This shaft carries one rotor of a small drone and the gear that drives it. Heights are from its lower end. It runs in two oiled bronze bushes of 1.5 mm bore, at 0 to 2.5 mm and 10.55 to 13.05 mm. Between them sits a plastic gear with a 1.585 mm bore, from 2.8 to 10.55 mm; above them a plastic rotor hub with a 1.345 mm bore, from 13.12 to 16.2 mm. The gear goes on first, then the shaft enters the upper bush from below, and the hub is pressed on last. It turns at up to 9,500 rpm with 4.7 mN m, lifts 0.5 N, and meets some dust. Each drone has four, so 800,000 are made a year.

Assembly order decides the diameters. The hub's seat has to pass the upper bush, so it is the thinnest at 1.36 mm, which leaves its knurl room in the 1.5 mm bore. The journals are 1.47 mm, for 0.03 mm of running clearance. The gear's seat is the thickest at 1.6 mm, and the gear slides over the lower journal to reach it.

Strength isn't the limit: 16 x 4.7 / (π x 1.36³) gives under 10 MPa of torsion. Wear is, with dust in open bushes, so the steel is stainless 420, which hardens.

At 800,000 a year it is cut from drawn wire and formed cold, without turning. Both seats are knurled to grip the plastic, then the shaft is hardened and the two journals are ground. It is 16 mm long, with 0.2 mm chamfers at the ends to lead it into bush and hub.

The model, in build123d:

```python
"""Rotor shaft. Hardened, with two ground journals, and knurled under the gear and the hub. The hub's seat is thinner, so that its knurl passes the upper bush.
The knurls are left off here: their crests add 0.1 to the plain diameters of the seats."""

from build123d import *

SHAFT_D, GEAR_SEAT_D, HUB_SEAT_D, SHAFT_BOTTOM, SHAFT_TOP, SHAFT_CHAMFER = 1.47, 1.6, 1.36, -9.7, 6.3, 0.2
BUSH_L = 2
BUSH_FLANGE_H = 0.5
UPPER_BUSH_Z, LOWER_BUSH_Z, END_FLOAT = 2.85, -7.7, 0.07
CROWN_HUB_BOTTOM = LOWER_BUSH_Z + BUSH_FLANGE_H + 0.3
CROWN_HUB_TOP = UPPER_BUSH_Z - BUSH_L
GEAR_SEAT = (CROWN_HUB_BOTTOM + 0.6, CROWN_HUB_TOP - 0.6)
HUB_BOTTOM = UPPER_BUSH_Z + BUSH_FLANGE_H + END_FLOAT
AHEAD = Plane.XZ  # sketches of radius and height


def shaft_profile(journal_d=SHAFT_D):
    """Radius and height, from the lower end."""
    journal, gear, hub, edge = journal_d / 2, GEAR_SEAT_D / 2, HUB_SEAT_D / 2, SHAFT_CHAMFER
    corners = [(0, SHAFT_BOTTOM), (journal - edge, SHAFT_BOTTOM), (journal, SHAFT_BOTTOM + edge), (journal, GEAR_SEAT[0] - edge), (gear, GEAR_SEAT[0]),
               (gear, GEAR_SEAT[1]), (journal, GEAR_SEAT[1] + edge), (journal, HUB_BOTTOM - edge), (hub, HUB_BOTTOM), (hub, SHAFT_TOP - edge),
               (hub - edge, SHAFT_TOP), (0, SHAFT_TOP)]
    return [(r, z - SHAFT_BOTTOM) for r, z in corners]


with BuildPart() as part:
    with BuildSketch(AHEAD):
        Polygon(*shaft_profile(), align=None)
    revolve(axis=Axis.Z)

result = part.part
```
